Job: link a wafer chuck to the spindle under it, pass vacuum up to it, and lift off the spindle by hand. It turns at 6,000 rpm and carries 3.8 N m. Heights are from the spindle's top end, z 0.

Above, the chuck seats at z +23. It has an M27 × 1.5 thread, 14.5 deep, then a 32 mm register bore from z +8.5 down to +1. This joint must hold vacuum. Two opposed M4 set screws in the chuck bear on the hub's register at z +5 and lock the thread against braking.

Below, a hardened drive bushing, 22.02 mm across and 38 long, sits in the hub with its top at z 0. It slides on the spindle, whose end stops the hub.

The bowl's standpipe, 26 mm outside, surrounds the spindle and ends at z -40; the bowl's floor is at z -57. Resist and solvent run down outside the hub and must not get into that pipe, while nitrogen must be able to leave it. Resist, acetone and isopropanol wet the hub. 200 a year.

The hub is handled and wiped daily, so I turn it from 316L, which the solvents leave alone. The body is 31.95 mm across and 62 long, and its upper end is the register for the chuck's 32 mm bore. Register and bushing seat are turned in one chucking, so chuck and spindle share an axis.

The M27 thread ends in a 3 mm undercut, which lets the chuck screw down onto the hub's top face. That face has a groove 1.5 deep for an O-ring of 2 mm cord, squeezed by 25%. A 6 mm hole joins the vacuum from the spindle to the chuck.

The bushing is pressed into a 22 mm bore that stops level with the spindle's end. Below it the hub becomes a skirt, 28 mm inside and 16 deep. It covers the standpipe by 14 mm with 1 mm of air all round, so liquid drips off outside while nitrogen still escapes.

CAD program (CadQuery, mm):

```python
"""Hub. Here z 0 is its lower end, 54 mm below the spindle's top end."""

import cadquery as cq

THREAD_D = 27
RELIEF = 3
HUB_D, HUB_L = 31.95, 77
THREAD_L, NECK_D, HUB_HOLE, SKIRT_D, SKIRT_H = 15, 24.6, 6, 28, 16
GLAND_D, GLAND_W, GLAND_H = 14, 2.7, 1.5  # for an O-ring 14 x 2
BUSH_D = 22
BUSH_L = 38

hub = (
    cq.Workplane("XY")
    .circle(HUB_D / 2)
    .extrude(HUB_L - THREAD_L)
    .edges("%CIRCLE")
    .chamfer(0.5)
    .faces(">Z")
    .workplane()
    .circle(NECK_D / 2)
    .extrude(RELIEF)
    .faces(">Z")
    .workplane()
    .circle(THREAD_D / 2)
    .extrude(THREAD_L - RELIEF)
    .faces(">Z")
    .edges()
    .chamfer((THREAD_D - NECK_D) / 2)
)

hub = (
    hub.faces(">Z")
    .workplane()
    .circle(GLAND_D / 2 + GLAND_W)
    .circle(GLAND_D / 2)
    .cutBlind(-GLAND_H)
)

hub = hub.faces("<Z").workplane().circle(SKIRT_D / 2).cutBlind(-SKIRT_H)
hub = hub.faces("<Z").workplane().circle(BUSH_D / 2).cutBlind(-(SKIRT_H + BUSH_L))
hub = hub.faces("<Z").workplane().hole(HUB_HOLE)

result = hub
```
